Between a quadcopter's rotor shaft and its plastic hub sits this small coupling, which passes on 5.1 mN m in either direction and 0.43 N of lift. Taking the hub's underside as z 0, the steel shaft comes up from below, knurled to 1.40 mm from z -2.9 to its end at 0.1, and the pod's roof lies at -3.2; the hub has a 3.1 mm hole with two flats 2.6 mm apart, and a cap over it leaves room up to z 4.04. The cap's 1.4 x 4 mm screw has its head's seat at z 4.94 and must find its thread here, the hub must come off without disturbing the shaft, and 1.2 million are needed a year.

The coupling stays on the shaft and the hub lifts off it, so it needs a permanent grip below and a loose fit above. I mould it in acetal, which is tough enough for both a press fit and a thread.

The lower part is a hexagon 4 mm over its corners and 2.9 mm long, 0.3 mm clear of the pod. Its 1.32 mm bore, held to ±0.032 mm, is pressed on the 1.40 mm knurl, with about 1 mm of wall round it.

The hub sits on the hexagon's top. Above that a 3 mm spigot with flats 2.5 mm apart turns it, so the screw carries no torque and can't be undone by either direction of spin. The spigot ends at z 3.94, 0.1 mm under the cap, and the screw clamps the cap on the hub. The screw reaches 3 mm into a 1.1 mm pilot hole.

The model, in CadQuery:

```python
"""Rotor driver. Its shoulder, on which the hub sits, is z = 0. Two flats turn the hub, so the screw carries no torque either way round."""

import math
import cadquery as cq

RIB = 0.9
DRAFT = 0.7
LEAST_DRAFT = 0.55
PLAY = 0.1
SMALL_SCREW = dict(d=1.4, length=4, head=2.7, high=1.16, pilot=1.1, clear=1.6, bore=2.9, boss=2.9, tower=4.7)
SHAFT_Z = (0.6, 15.4)
DRIVER_SEAT_D = 1.4
KNURL_BITE = 0.08
DRIVER_Z, DRIVER_D, SPIGOT_D, SPIGOT_FLATS = 12.4, 4, 3, 2.5  # the driver is a hexagon, measured over its corners
HUB_Z = 15.3
HUB_PLATE = 1.2
HUB_GAP = 3.6
CAP_PLATE = 1.3


def lean(height, draft=DRAFT):
    return abs(height) * math.tan(math.radians(draft))


def turned(profile):
    """A closed profile of (radius, z), revolved about the upright."""
    return cq.Workplane("XZ").polyline(profile).close().revolve(360, (0, 0), (0, 1))


def pilot(screw, mouth, depth):
    """Hole for a thread-forming screw, with its lead-in."""
    r, taper = screw["pilot"] / 2, lean(depth, LEAST_DRAFT) / 2
    return turned([(0, mouth), (r + 0.15, mouth), (r + taper, mouth - 0.3), (r - taper, mouth - depth), (0, mouth - depth)])


CAP_SEAT = HUB_PLATE + HUB_GAP + CAP_PLATE - SMALL_SCREW["high"]
SPIGOT_H = CAP_SEAT - RIB - PLAY

low, bore, floor = DRIVER_Z - HUB_Z, (DRIVER_SEAT_D - KNURL_BITE) / 2, SHAFT_Z[1] - HUB_Z

spigot = (
    cq.Workplane("XY")
    .circle(SPIGOT_D / 2)
    .extrude(SPIGOT_H)
    .intersect(cq.Workplane("XY").rect(SPIGOT_FLATS, 6).extrude(SPIGOT_H))
    .faces(">Z")
    .edges()
    .chamfer(0.2)
)

seat = turned([(0, low), (bore + 0.15, low), (bore, low + 0.3), (bore, floor - 0.2), (bore - 0.17, floor), (0, floor)])

driver = (
    cq.Workplane("XY")
    .polygon(6, DRIVER_D)
    .workplane(offset=low)
    .polygon(6, DRIVER_D - 2 * lean(low) / math.cos(math.radians(30)))
    .loft(ruled=True)
    .union(spigot)
    .cut(seat)
    .cut(pilot(SMALL_SCREW, SPIGOT_H, SPIGOT_H))
)

result = driver
```
